The plastic front deck of a low robot overhangs its scanner slot. A steel roof plate lies below this overhang, and a hand leaning on the deck must be carried down to it.

- The plate's top is 12.5 mm below the deck's underside. The deck is ABS, 3.5 mm thick.
- Support is wanted at four places: 60 mm each side of the centreline, 380 mm ahead of the robot's centre; and 200 mm each side, 345 mm ahead.
- The scanner's 72 mm hole, on the centreline 400 mm ahead, stays free.
- Load: 200 N, at worst all on one support.
- The deck is lifted off for service and must not leave loose parts behind.
- 2,400 a year.

A simple strip on edge fills the gap: 110 mm long, 12.5 mm high and 5 mm thick. Laid fore and aft, it supports most of the overhang's depth. Even the inner pair stays more than 20 mm clear of the scanner's hole.

The load is small. On one rib, 200 N over about 110 × 5 mm is 0.4 MPa, so the length serves to spread the support under a thin deck, not to give strength.

ABS is chosen because it bonds well to the ABS deck. The rib is glued there and only rests on the steel plate, so it comes away with the deck. It is routed from 5 mm sheet and needs no mould. A laser would melt the edges, and ABS gives off poisonous fumes under it, hydrogen cyanide among them. The 2 mm corner radii take off the sharp points.

The model, in FreeCAD:

```python
"""Deck rib, drawn lying on its side: its length runs along x and its height along y, both from its middle, and its thickness up from z = 0."""

import FreeCAD as App
import Part
from FreeCAD import Vector

EAVE_Z = 223
DECK_Z = 244
DECK_WALL = 3.5
CEILING_T = 5
DECK_RIB = (110, 5)
FRAME_TOP = DECK_Z - DECK_WALL

CEILING_TOP = EAVE_Z + CEILING_T
DECK_RIB_H = FRAME_TOP - CEILING_TOP

rib = Part.makeBox(DECK_RIB[0], DECK_RIB_H, DECK_RIB[1], Vector(-DECK_RIB[0] / 2, -DECK_RIB_H / 2, 0))
upright = [e for e in rib.Edges if e.BoundBox.ZLength > DECK_RIB[1] / 2]
rib = rib.makeFillet(2, upright)

result = rib
Part.show(result)
```
